Pilots want to change or clean the UV filter of a flying camera by hand, without tools, yet it must not shake off in flight. This part holds the glass on the lens hood. From the middle of the hood's face, the hood is 19.2 mm wide and 18.6 mm high, its corners cut by a 10.8 mm radius, and it reaches 3.2 mm back. A barb 3 mm wide and 0.4 mm high stands on its top and another on its bottom, from 0.4 to 1.3 mm behind the face. The glass is 0.6 mm thick and 18.8 mm wide, and reaches 8.3 mm above the axis and 8.5 mm below. The lens behind it is very wide-angled. With the camera level, 12 mm from the axis are free on each side. At its full tilt of 30 degrees, the rear of the rim comes between two round posts of the soft camera cage, 4.9 mm thick, whose near sides stand 10.05 mm from the axis. Each year 6,000 sets are built.

To pass the barbs the part has to stretch, so it is moulded in TPU.

A skirt reaches 2.9 mm over the hood. Its bore is 0.1 mm undersize on each side, so it grips all round, and it opens out over the last 0.5 mm to start easily. Two windows, 3.5 mm wide and 1.1 mm long, let the barbs drop in; in the mould, a slide above and one below form them. The rim is 20.4 mm wide, to pass between the posts of the cage at full tilt. With a rim of 21.2 mm, the skirt's rear edge runs 0.17 mm into each post, and about 0.1 mm further once the hood has stretched it. At 20.4 mm, the two come closest 5 mm above the hood's axis: there the rim's rounded corner stands 10.10 mm out and the post 10.29 mm, so 0.19 mm is free on each side, or about 0.09 mm with the skirt stretched. This leaves the skirt 0.7 mm thick at the sides, and as little as 0.34 mm at its rear edge, where the bore opens out.

The glass lies in a recess as deep as itself, open to the rear. With the rim on, the hood's face closes that recess, so the glass is trapped even if its adhesive fails. The front opening leaves only a narrow ledge in front of the glass, 0.4 mm at the sides, and its edge is bevelled by 0.5 mm to stay out of the wide view.

A tab on top, with a slit through it, gives a fingernail something to peel.

The part in build123d (millimetres):

```python
"""Filter rim. Stretches over the lens hood, whose two barbs drop into windows above and below; the tab peels it off."""

import math
from build123d import *

HOOD_R = 10.8
HOOD_W = 19.2
HOOD_H = 18.6
RIM_W, RIM_FACE, RIM_SKIRT, GLASS_T, GRIP_PAD = 20.4, 1.7, 2.9, 0.6, (1.3, 5.4)  # the width passes between the cage's posts at full tilt
CATCH_W = 3.5
CATCH_FROM = 0.3
CATCH_TO = 1.4
RIM_GRIP, RIM_LEAD = 0.1, 0.5  # the rim's bore is so much under the hood on each side, and opens out over its last 0.5
RIM_BEVEL, TAB_SLIT_Z, TAB_SLIT = 0.5, 10.8, (4.4, 0.8)
RIM_OUTLINE = [(4.6, -10.4, 0.4), (6, -11, 0.4), (RIM_W / 2, -6.6, 7), (RIM_W / 2, 6.6, 7), (6, 11, 0.4), (4.6, 10.4, 0.4)]
RIM_TAB = [(3.3, 10, 0.2), (2.8, 12.6, 0.8)]
RIM_WINDOW = [(0, -8.5, 14), (9, -6.4, 3.1), (9, 7.9, 4.6)]
GLASS_OUTLINE = [(0, -8.9, 14), (9.4, -6.7, 3.5), (9.4, 8.3, 5)]


def whole(half):
    """The corners of a symmetric outline from those of its +x half."""
    return [*half, *((-x, *rest) for x, *rest in reversed(half) if x)]


def rounded(corners):
    """A face inside straight lines, with the given radius at each corner."""
    edges, ends = [], []
    for k, (x, y, radius) in enumerate(corners):
        here = Vector(x, y)
        back, on = ((Vector(*corners[j % len(corners)][:2]) - here).normalized() for j in (k - 1, k + 1))
        half = math.radians(back.get_angle(on)) / 2
        run = radius / math.tan(half)
        crown = here + (back + on).normalized() * (radius / math.sin(half) - radius)
        edges.append(Edge.make_three_point_arc(here + back * run, crown, here + on * run))
        ends.append((here + back * run, here + on * run))
    edges += [Edge.make_line(a[1], b[0]) for a, b in zip(ends, ends[1:] + ends[:1])]
    face = Face(Wire(edges))
    return face if face.normal_at().Z > 0 else -face


def hood_section(grow=0.0):
    with BuildSketch() as section:
        Circle(HOOD_R + grow)
        Rectangle(HOOD_W + 2 * grow, HOOD_H + 2 * grow, mode=Mode.INTERSECT)
    return section.sketch


with BuildPart() as rim:
    with BuildSketch(Plane.XZ.offset(RIM_FACE)):
        add(rounded(whole(RIM_OUTLINE)))
    extrude(amount=-RIM_FACE - RIM_SKIRT)
    with BuildSketch(Plane.XZ.offset(RIM_FACE)):
        add(rounded(whole(RIM_TAB)))
        with Locations((0, TAB_SLIT_Z)):
            SlotOverall(*TAB_SLIT, mode=Mode.SUBTRACT)
    extrude(amount=-RIM_FACE)
    loft([Plane.XZ.offset(-y) * hood_section(grow) for y, grow in ((0, -RIM_GRIP), (RIM_SKIRT - RIM_LEAD, -RIM_GRIP), (RIM_SKIRT, 0.15))], ruled=True, mode=Mode.SUBTRACT)
    with BuildSketch(Plane.XZ):
        add(rounded(whole(GLASS_OUTLINE)))
        offset(amount=0.05)
    extrude(amount=GLASS_T, mode=Mode.SUBTRACT)
    with BuildSketch(Plane.XZ):
        add(rounded(whole(RIM_WINDOW)))
    extrude(amount=RIM_FACE, mode=Mode.SUBTRACT)
    chamfer(max(rim.faces().sort_by(Axis.Y)[0].inner_wires(), key=lambda wire: wire.length).edges(), RIM_BEVEL)
    with BuildSketch(Plane.XZ.offset(RIM_FACE)):
        with GridLocations(RIM_W, 0, 2, 1):
            Rectangle(2 * GRIP_PAD[0], GRIP_PAD[1])
    extrude(amount=-0.2, mode=Mode.SUBTRACT)
    with Locations((0, CATCH_FROM, 0)):
        Box(CATCH_W, CATCH_TO - CATCH_FROM, 2 * HOOD_H, align=(Align.CENTER, Align.MIN, Align.CENTER), mode=Mode.SUBTRACT)

result = rim.part
```
